- End piece of a foam control surface on an aircraft's right wing. It takes the drive from a fork in the body each time the wing is pushed on.
- Datum: hinge axis at the body's side; distances outward along the axis, behind it and below it.
- The surface starts 3 mm out. Its foam end is bonded into this piece and can be shaped to suit.
- A carbon tube of 4 mm, parallel to the axis, 8 mm behind and 5.4 mm below it, starts 7 mm out and must be held against twist.
- Fork: two jaws, 12 mm wide, centred 12.5 mm behind the axis, reaching from 2.5 to 14.4 mm out. At mid-width they stand 10.2 mm apart at the root and 10.4 mm at 11.9 mm out, then open to 11.3 mm at the tips, and can spring. At the root, the upper jaw's face lies there 0.14 mm below the axis and the lower one's 10.36 mm. Toward the rear the upper face falls by 2.9° and the lower rises by 5.1°. The upper jaw has a slot 4 mm wide along its middle, from 8 mm out.
- The fork may stand 10° off neutral when the wing goes on.
- The surface swings 25° each way. Ahead of it, the wing's wall stands 1.25 mm in front of the axis at 0.6 mm below it, and leans forward by 20° from there down.
- To clear the propeller, the surface's inner edge runs outward and back at 26° to the axis, from 3 mm out and 19 mm behind.
- Torque: 0.053 N m in flight, 0.18 N m at servo stall.
- Outdoors. 1,500 a year.

Foam would crush between the jaws, so the surface's end gets a hard cuff. ASA stands sunlight and moulds well in thin walls.

The cuff's upper and lower faces are 0.3 mm further apart than the jaws, which therefore spring on without play. Both faces flare by 0.7° for the mould. At the nose they are bevelled by 4 mm each at 35°. With the fork 10° off, a jaw's far edge, 18.5 mm from the axis, is displaced by 3.2 mm, so the bevels still lead it in.

The walls are 1.3 mm thick round a pocket for the foam, with inside corners of R0.65. Beside the pocket, a socket of 4.1 mm holds the tube over 6 mm. At stall its glue sees 180 / (π x 4 x 6 x 2) = 1.2 MPa. The outer rim is curved. A shallow groove, 4 mm wide, runs along the top.

CAD program (CadQuery, mm):

```python
"""Right fitting."""

import math
import cadquery as cq

DRAFT = 0.7
HINGE_SWEEP = 28
HINGE_AT = (70, -310, 8.2)
GROOVE_W = 2.5
GROOVE_Z = -0.6
GROOVE_AFT = 22
ELEVON_KINK = (124, -412)
ELEVON_TIP = 444
CUFF_START, CUFF_ARC, CUFF_WALL = (3, -19), [(27, -4), (40, -18), (46, -40)], 1.3
CUFF_R = CUFF_WALL / 2
CUFF_TOP, CUFF_BOTTOM = (0.6, 0.05), (-11.6, -0.09)  # height at the hinge line, and slope
CUFF_NOSE = (4, 35)
CUFF_SOCKET = 13
CUFF_DIMPLE = (4, 0.5, 15)
TORQUE_TUBE, TORQUE_TUBE_AT = (4, 380, 3), (7, -8, -5.4)  # diameter, length, bore
FORK_V = -12.5


def sin(degrees):
    return math.sin(math.radians(degrees))


def cos(degrees):
    return math.cos(math.radians(degrees))


def tan(degrees):
    return math.tan(math.radians(degrees))


HINGE = cq.Plane(HINGE_AT, (cos(HINGE_SWEEP), -sin(HINGE_SWEEP), 0), (0, 0, 1))


def slab(points, start, end):
    """An outline drawn out from one height to another."""
    return cq.Workplane("XY", origin=(0, 0, start)).polyline(points).close().extrude(end - start)


def groove_rear(z):
    return -GROOVE_W / 2 + (z - GROOVE_Z) * tan(GROOVE_AFT)


def elevon_plan(inset=0):
    """The elevon in the hinge's frame; its inner end is cut back for the propeller."""
    kink = HINGE.toLocalCoords(cq.Vector(*ELEVON_KINK))
    slope = (kink.y - CUFF_START[1]) / (kink.x - CUFF_START[0])
    u, v = CUFF_START[0] + inset, CUFF_START[1] + inset * (math.hypot(1, slope) + slope)
    tip = [HINGE.toLocalCoords(cq.Vector(ELEVON_TIP, y)).toTuple()[:2] for y in (-620, -470)]
    return slab([(u, 20), (u, v), (u + 130, v + 130 * slope), *tip], -20, 10)


def cuff_zone():
    """Where the fitting replaces the elevon's skin: inboard of its curved rim."""
    start, middle, end = CUFF_ARC
    return (
        cq.Workplane("XY", origin=(0, 0, -40))
        .moveTo(*start)
        .threePointArc(middle, end)
        .lineTo(end[0], -70)
        .lineTo(-30, -70)
        .lineTo(-30, 30)
        .lineTo(start[0], 30)
        .close()
        .extrude(70)
    )


def cuff_wedge(inset):
    """The elevon's inner end as a wedge of flat faces, which opens outward by the draft."""
    sections = []
    for u in (0, 60):
        out = tan(DRAFT) * u - inset

        def top(v):
            return CUFF_TOP[0] + CUFF_TOP[1] * v + out

        def bottom(v):
            return CUFF_BOTTOM[0] + CUFF_BOTTOM[1] * v - out

        def front(z):
            return groove_rear(z) - 0.8 + out / cos(GROOVE_AFT)

        v0, v1 = front(top(0)), front(bottom(-6))
        corners = [(v0, top(v0)), (-48, top(-48)), (-48, bottom(-48)), (v1, bottom(v1))]
        sections.append(cq.Wire.makePolygon([cq.Vector(u, v, z) for v, z in corners], close=True))
    return cq.Workplane(obj=cq.Solid.makeLoft(sections, True))


def cut_bevels(body, inset=0):
    """The fitting's nose is bevelled above and below, so that it finds the fork while the servo stands off neutral."""
    depth, angle = CUFF_NOSE
    u = CUFF_START[0] + inset / sin(angle)
    for (height, slope), way in ((CUFF_TOP, 1), (CUFF_BOTTOM, -1)):
        plane = cq.Plane(origin=(u, 0, height - way * depth), normal=(-tan(angle), -way * slope, way))
        body = body.cut(cq.Workplane(plane).rect(90, 90).extrude(20))
    return body


def cuff_hollow():
    """The pocket for the foam, the socket for the tube, and the cored nose beside it."""
    u, v, _ = TORQUE_TUBE_AT
    r = TORQUE_TUBE[0] / 2 + 0.05
    side = v - r - CUFF_WALL
    nose = slab([(0, 5), (CUFF_SOCKET, 5), (CUFF_SOCKET, side), (u, side - 0.1), (u, -40), (0, -40)], -20, 10)
    socket = cq.Workplane("YZ", origin=TORQUE_TUBE_AT).circle(r).extrude(CUFF_SOCKET - u + 2 * CUFF_R)
    pocket = cuff_wedge(CUFF_WALL).intersect(elevon_plan(CUFF_WALL))
    return cut_bevels(pocket, CUFF_WALL).cut(nose).edges().fillet(CUFF_R).union(socket)


def jaw_dimple():
    width, depth, end = CUFF_DIMPLE
    slot = cq.Workplane("XY", origin=(0, 0, -5)).center(end / 2, FORK_V).slot2D(end, width).extrude(10)
    return slot.cut(cuff_wedge(depth))


def make_right_fitting():
    """A cuff on the elevon's inner end. The fork's jaws grip it behind its nose."""
    fitting = cuff_wedge(0).intersect(elevon_plan()).intersect(cuff_zone())
    return cut_bevels(fitting).cut(cuff_hollow()).cut(jaw_dimple())


result = make_right_fitting()
```
